- Six black ribs dress the sills of a toy car, three a side: 600,000 a year.
- Measure x outward from the car's centre plane, z up from the ground, and y from the rib's own middle.
- Each lies on a web of the blue body. The web's top is a curve through (x, z) = (29.4, 44.5), (35.2, 43.4) and (39.2, 40.3), and it is about 3.3 mm wide.
- A 1.5 mm hole goes down into the web at x = 34, as far as z = 40.8.
- The sill's top is at z = 40.3, and a scoop begins at x = 41.
- Only fingers and small knocks load it. It must cover the web from above.

With 600,000 a year, one shape for both sides matters most. I keep the rib symmetrical about its middle, so the left one turned half round is the right one, and one mould makes all six.

It is a bowed strip of black ABS, about 1 mm thick, with its underside on the web's curve. At 3.4 mm it is just wider than the web and hides it. The outer end comes down to the sill at x = 40.6, 0.4 mm short of the scoop.

A 1.4 mm peg at x = 34 reaches down to z = 41.6, clear of the hole's bottom. It sets the place along the car, the web's curve sets the angle, and glue holds the rib. The mould parts along the middle, so the sides are flat and the peg needs no core.

The part in FreeCAD (millimetres):

```python
"""Side rib."""

import FreeCAD as App
import Part
from FreeCAD import Vector

SILL = 40.3
RIB_WIDTH = 3.4
RIB_PEG_X = 34
RIB_BOW = [(29.4, 45.5), (35.6, 44.3), (40.6, SILL)]  # (x, z)


def rib_outline(by=0):
    (x0, z0), (x1, z1), (x2, z2) = RIB_BOW
    y = -RIB_WIDTH / 2
    return [Vector(x0, y, z0 - by), Vector(x1 - 0.4 * by, y, z1 - 0.9 * by), Vector(x2 - 1.4 * by, y, z2)]


outer = rib_outline()
inner = rib_outline(1)
outline = Part.Wire([
    Part.Arc(*outer).toShape(),
    Part.LineSegment(outer[-1], inner[-1]).toShape(),
    Part.Arc(*inner[::-1]).toShape(),
    Part.LineSegment(inner[0], outer[0]).toShape(),
])
rib = Part.Face(outline).extrude(Vector(0, RIB_WIDTH, 0))
peg = Part.makeCylinder(1.4 / 2, 44.3 - 41.6, Vector(RIB_PEG_X, 0, 41.6))

result = rib.fuse(peg).removeSplitter()
Part.show(result)
```
